Design the cooling fan for the tail of a 1.5 kW motor. It turns at 1,750 rpm and must blow equally well in both directions, since spare motors may run either way.

Measure backward from the shoulder on the shaft, which is 16.3 mm across. Beyond it the shaft is 15 mm across, with a flat 6 mm from the axis, and a circlip sits 20 mm behind the shoulder. The motor's end shield stops 3 mm ahead of the shoulder, but the heads of its four through bolts, 76 mm from the axis, reach 0.5 mm behind the shoulder. A sheet cowl surrounds the fan: inside, it is 88.6 mm from the axis at 7.4 mm, then narrows in a straight cone to 61.7 mm at 39.5 mm, where its flat grille lies. Air enters by the grille and leaves forward, round the rim of the shield. Room air is up to 40 °C. 3,000 a year, please.

Running both ways rules out curved blades, so nine straight radial ones stand on a disc 152 mm across. They are 2.2 mm thick at the root and reach from the hub region out to 73 mm. Their edges follow the cowl's cone, with about 5 mm of air between. The disc is 2.8 mm thick and dished toward the grille.

PA6-GF30 is light and stiff, and one moulding gives hub, disc and blades. Blades and hub have 0.8 degrees of draft, and the inner corners are rounded to 1 mm.

The hub fills the 20 mm between shoulder and circlip. Its D-shaped bore drives on the shaft's flat. A moulded bore would taper, so this one is broached parallel and grips along its whole length, 0.1 mm tight. That stretches the plastic by 0.1/15, or 0.7%. The gate stands on a short rib beside the hub, clear of the shaft's shoulder.

The model, in CadQuery:

```python
"""Fan."""

import math
import cadquery as cq

FAN_D = 152
FAN_BORE = 15
FAN_FLAT = 6
FAN_HUB = 20
FAN_WALL, FAN_BLEND, FAN_DRAFT = 2.8, 1, 0.8
FAN_DISC_AT, FAN_FLOOR_R, FAN_CONE_R, FAN_CONE, FAN_KNEE = -3, 15, 34, 20, 12  # the disc is dished toward the grille
FAN_WAIST, FAN_TIGHT = -11, 0.1  # where the disc joins the hub; the bore is broached parallel, and is pressed on over its whole length
FAN_GATE_R = 11.5  # the gate stands on a rib beside the hub's flat, outside the shaft's shoulder
FAN_BLADES, FAN_BLADE_R, FAN_BLADE_THICK, FAN_BLADE_END = 9, (20, 73), 2.2, -29
FAN_BLADE_EDGE = [(76, -14), (64, FAN_BLADE_END, 4), (36, FAN_BLADE_END, 20), (16, -14)]  # radius, station, corner radius


def rise(run, angle):
    return run * math.tan(math.radians(angle))


def revolved(*corners):
    """A solid of revolution about Z; its closed section has corners (radius, station) or (radius, station, corner radius)."""
    points = [corner[:2] for corner in corners]
    sketch = cq.Sketch().polygon(points + points[:1])
    for u, v, *radius in corners:
        if radius:
            sketch = sketch.vertices(cq.selectors.NearestToPointSelector((u, v, 0))).fillet(radius[0]).reset()
    return cq.Workplane("XZ").placeSketch(sketch).revolve(360, (0, 0, 0), (0, 1, 0))


def inside_corners(body):
    """The edges at which a part's faces meet in a hollow corner; smooth joints are left out."""
    shape = body.val()

    def hollow(edge):
        faces = edge.ancestors(shape, "Face").Faces()
        if len(faces) != 2:
            return False
        middle = edge.positionAt(0.5)
        first, second = [face.normalAt(middle) for face in faces]
        # beside a hollow corner there is material across either face, beside a ridge there is none
        return first.cross(second).Length > 0.2 and shape.isInside(middle + (first - second) * 0.01)

    return body.edges().filter(hollow)


def fan_seat(outset=0):
    """The section of the shaft's end with its flat, or what lies so far outside it."""
    radius, flat = FAN_BORE / 2 + outset, FAN_FLAT + outset
    half = math.sqrt(radius**2 - flat**2)
    return (
        cq.Workplane("XY", origin=(0, 0, FAN_WAIST))
        .moveTo(-half, flat)
        .threePointArc((0, -radius), (half, flat))
        .close()
    )


def fan_dish(behind):
    """The disc's face toward the motor from the axis to the rim, or what lies so far behind it, as radius and station."""
    face = FAN_DISC_AT - behind
    floor = face - rise(FAN_CONE_R - FAN_FLOOR_R, FAN_CONE)
    return [(0, floor), (FAN_FLOOR_R, floor, FAN_KNEE), (FAN_CONE_R, face, FAN_KNEE), (FAN_D / 2 - rise(behind, 2 * FAN_DRAFT), face)]


def fan_form():
    """Radial blades, so that it cools in either direction; its origin is on the shaft's shoulder and Z points toward the motor, so stations behind the shoulder are negative."""
    blades = (
        cq.Workplane("XY", origin=(0, 0, FAN_DISC_AT))
        .polarArray(sum(FAN_BLADE_R) / 2, 90, 360, FAN_BLADES)
        .slot2D(FAN_BLADE_R[1] - FAN_BLADE_R[0], FAN_BLADE_THICK)
        .extrude(FAN_BLADE_END, taper=FAN_DRAFT)
        .intersect(revolved(*fan_dish(FAN_WALL / 2), *FAN_BLADE_EDGE))
    )
    # the gate's rib
    rib = (
        cq.Workplane("XY")
        .center(0, (FAN_BORE / 2 + FAN_GATE_R) / 2)
        .slot2D(FAN_GATE_R - FAN_BORE / 2 + FAN_WALL, FAN_WALL, 90)
        .extrude(FAN_WAIST, taper=-FAN_DRAFT)
    )
    fan = (
        revolved(*fan_dish(0), *fan_dish(FAN_WALL)[::-1])
        .union(fan_seat(FAN_WALL).extrude(-FAN_WAIST, taper=FAN_DRAFT))
        .union(fan_seat(FAN_WALL).extrude(-FAN_HUB - FAN_WAIST, taper=FAN_DRAFT))
        .union(rib)
        .union(blades)
    )
    return inside_corners(fan).fillet(FAN_BLEND)


result = fan_form().cut(fan_seat(-FAN_TIGHT / 2).extrude(FAN_HUB, both=True))
```
